Spreads vacuum to a carton gripper's cups and carries the load. Datum: centre of its top, mm.

- Below: 48 cups, Ø37, in 8 x 6 at 42 x 51 pitch; stems G1/8, thread 6 long.
- Left and right halves must be separate. Suction enters from above at (±92, 0).
- Above: a 3 mm lid on a gasket, with M4 screws at (0 and ±65, ±144), (±130, ±144), (±164, 0 and ±90), (±47 and ±137, 0).
- The robot's adapter ends 4.6 above the top: a Ø19.9 pilot reaching 4.4 below the top, two Ø8 pins on a 36 circle at 45° reaching 7.4 below it, and four M6 threads on a 38 circle at 0°. Round each of their screws a steel washer, Ø12 x 1.6, lies in the gasket, so that the joint clamps metal on metal.
- 368 N down at -0.6 bar; torque 23 N m, 204 in a jam.
- 200 a year.

The cups' threads set the floor: 6 mm of G1/8 needs 6.5 mm of metal. Above it come pockets 8.5 deep, so the plate is 15 thick and measures 340 x 300. It is 6061-T6, laser cut to outline and milled; at 200 a year a casting would still need all these faces and threads machined.

Four pockets, 145 x 125, leave a 12 mm rim for the lid's screws and a cross of 26 mm ribs. A 16 mm channel joins front and rear pockets on each side, right under the suction port, while the middle rib keeps left and right apart.

The cross is solid at the centre, where the adapter bolts on. Friction there holds 4 x 7 x 0.15 x 19 = 80 N m, ample in work. In a jam the pins take over at 204 / 0.036 = 5.7 kN each. One pin sits in a reamed hole, the other in a radial slot, so scatter in their spacing can't jam them. The chamber is anodised.

The model, in build123d:

```python
"""Vacuum chamber. The origin is the centre of its underside, 15 below the brief's datum; z points up."""

import math
from collections import namedtuple
from functools import cache
from build123d import *

FIT = 0.04
PITCH = {2: 0.4, 3: 0.5, 4: 0.7, 5: 0.8, 6: 1, 8: 1.25, 10: 1.5, 12: 1.75, 16: 2}
CLEAR = {2: 2.4, 3: 3.4, 4: 4.5, 5: 5.5, 6: 6.6, 8: 9, 10: 11, 12: 13.5}
DOWEL_FLOAT = 1  # a dowel that only clocks a piece lies in a radial slot, so much longer than wide
ADAPTER_PCD = 38
ADAPTER_PILOT = 20
ADAPTER_SEAT = 6
KEY_PCD = 36
KEY_D = 8
CUPS_X, CUPS_Y, CUP_PITCH_X, CUP_PITCH_Y = 8, 6, 42, 51
PORT, PORT_PITCH, PORT_DRILL = 9.73, 0.907, 8.8  # G1/8
CHAMBER_L, CHAMBER_W, CHAMBER_T, CHAMBER_R = 340, 300, 15, 28
CHAMBER_FLOOR, CHAMBER_RIM, CHAMBER_RIB, POCKET_R, LINK_WIDE = 6.5, 12, 26, 18, 16
EJECTOR_X = 92
EJECTOR_HOLES = 90


def corners(points):
    """A closed outline as (u, v, r), r being the radius of the arc that leads there (positive to the left), or 0 for a line.
    A third number on a point given is the size of its chamfer or, if negative, of its radius."""
    out = []
    for a, b, c in zip([points[-1], *points], points, [*points[1:], points[0]]):
        p, size = Vector(b[:2]), b[2] if len(b) > 2 else 0
        back, on = (Vector(a[:2]) - p).normalized(), (Vector(c[:2]) - p).normalized()
        leg = size if size >= 0 else -size / math.tan(math.radians(back.get_angle(on)) / 2)
        first, second = p + back * leg, p + on * leg
        out.append((first.X, first.Y, 0))
        if size:
            out.append((second.X, second.Y, math.copysign(size, on.cross(back).Z) if size < 0 else 0))
    return out


def sketch(points, plane=Plane.XZ):
    """The face inside such an outline; on XZ, its points are (radius, z)."""
    ends = corners(points)
    with BuildSketch(plane) as drawn:
        with BuildLine():
            for a, b in zip([ends[-1], *ends], ends):
                if b[2]:
                    RadiusArc(a[:2], b[:2], -b[2])
                elif math.dist(a[:2], b[:2]) > 1e-6:
                    Line(a[:2], b[:2])
        make_face()
    return drawn.sketch


def circle(d, n, z=0, start=0):
    return [Vector(d / 2, 0, z).rotate(Axis.Z, start + k * 360 / n) for k in range(n)]


def grid(a, b):
    return [(x * a / 2, y * b / 2) for x in (-1, 1) for y in (-1, 1)]


DOWN = Vector(0, 0, -1)
Bore = namedtuple("Bore", "at along d depth m thread pitch sink kind", defaults=(0, 0, 0, 0, "drill"))


def plain(places, along, d, depth, kind="drill", sink=0):
    """Drilled holes; kind "flat" for a counterbore, "ream" for a dowel hole, "slot" for a dowel's milled slot."""
    return [Bore(Vector(p), Vector(along), d, depth, sink=sink, kind=kind) for p in places]


def hole_and_slot(places, along, d, depth):
    """In the piece that slips over two dowels: the reamed hole places it, and the slot clocks it."""
    return plain(places[:1], along, d, depth, "ream") + plain(places[1:], along, d + FIT, depth, "slot")


def tapped(places, along, m, thread, pitch=0, drill=0):
    """Tapped holes, drilled three pitches deeper than their thread."""
    pitch = pitch or PITCH[m]
    return [Bore(Vector(p), Vector(along), drill or round(m - pitch + 0.01, 1), thread + 3 * pitch, m, thread, pitch) for p in places]


@cache
def drill_shape(d, depth, m, thread, sink, kind):
    mouth = [(sink / 2 + 0.5, -0.5), (d / 2, (sink - d) / 2)] if sink else [(m / 2, -0.5), (m / 2, thread), (d / 2, thread)] if m else [(d / 2, -0.5)]
    with BuildPart() as tool:
        revolve(sketch([(0, -0.5), *mouth, (d / 2, depth), (0, depth + (0 if kind == "flat" else 0.3 * d))]))
    return tool.part.solid()


def slot_shape(h):
    with BuildPart() as tool:
        with BuildSketch(Plane(h.at, x_dir=(h.at.X, h.at.Y, 0), z_dir=h.along)):
            SlotCenterToCenter(DOWEL_FLOAT, h.d)
        extrude(amount=h.depth)
    return tool.part.solid()


def drill(holes):
    add([slot_shape(h) if h.kind == "slot" else drill_shape(h.d, h.depth, h.m, h.thread, h.sink, h.kind).moved(Plane(h.at, z_dir=h.along).location) for h in holes], mode=Mode.SUBTRACT)


CUP_PLACES = [((i - (CUPS_X - 1) / 2) * CUP_PITCH_X, (j - (CUPS_Y - 1) / 2) * CUP_PITCH_Y) for i in range(CUPS_X) for j in range(CUPS_Y)]
POST_PLACES = grid(260, CHAMBER_W - CHAMBER_RIM)
LID_SCREWS = [*((x, s * (CHAMBER_W - CHAMBER_RIM) / 2) for x in (-65, 0, 65) for s in (-1, 1)), *((s * (CHAMBER_L - CHAMBER_RIM) / 2, y) for y in (-90, 0, 90) for s in (-1, 1))]
EJECTOR_SCREWS = [(x, 0) for x, _ in grid(2 * EJECTOR_X + EJECTOR_HOLES, 0)[::2] + grid(2 * EJECTOR_X - EJECTOR_HOLES, 0)[::2]]
POCKET_L, POCKET_W = (CHAMBER_L - CHAMBER_RIB) / 2 - CHAMBER_RIM, (CHAMBER_W - CHAMBER_RIB) / 2 - CHAMBER_RIM
POCKETS = grid(POCKET_L + CHAMBER_RIB, POCKET_W + CHAMBER_RIB)


def at_z(places, z):
    return [(x, y, z) for x, y in places]


def chamber_holes():
    return (tapped(at_z(CUP_PLACES, CHAMBER_FLOOR), DOWN, PORT, CHAMBER_FLOOR + 2, PORT_PITCH, PORT_DRILL) + plain(circle(ADAPTER_PCD, 4, CHAMBER_T), DOWN, CLEAR[6], CHAMBER_T + 1)
            + tapped(at_z(LID_SCREWS + POST_PLACES + EJECTOR_SCREWS, CHAMBER_T), DOWN, 4, 9)
            + plain([(0, 0, CHAMBER_T)], DOWN, ADAPTER_PILOT, ADAPTER_SEAT, "flat") + hole_and_slot(circle(KEY_PCD, 2, CHAMBER_T, 45), DOWN, KEY_D, 9))


with BuildPart() as chamber:
    with BuildSketch():
        RectangleRounded(CHAMBER_L, CHAMBER_W, CHAMBER_R)
    extrude(amount=CHAMBER_T)
    with BuildSketch(Plane.XY.offset(CHAMBER_FLOOR)):  # two zones of two linked pockets
        with Locations(*POCKETS):
            RectangleRounded(POCKET_L, POCKET_W, POCKET_R)
        with Locations((-EJECTOR_X, 0), (EJECTOR_X, 0)):
            Rectangle(LINK_WIDE, CHAMBER_RIB + 2)
    extrude(amount=CHAMBER_T, mode=Mode.SUBTRACT)
    drill(chamber_holes())

result = chamber.part
```
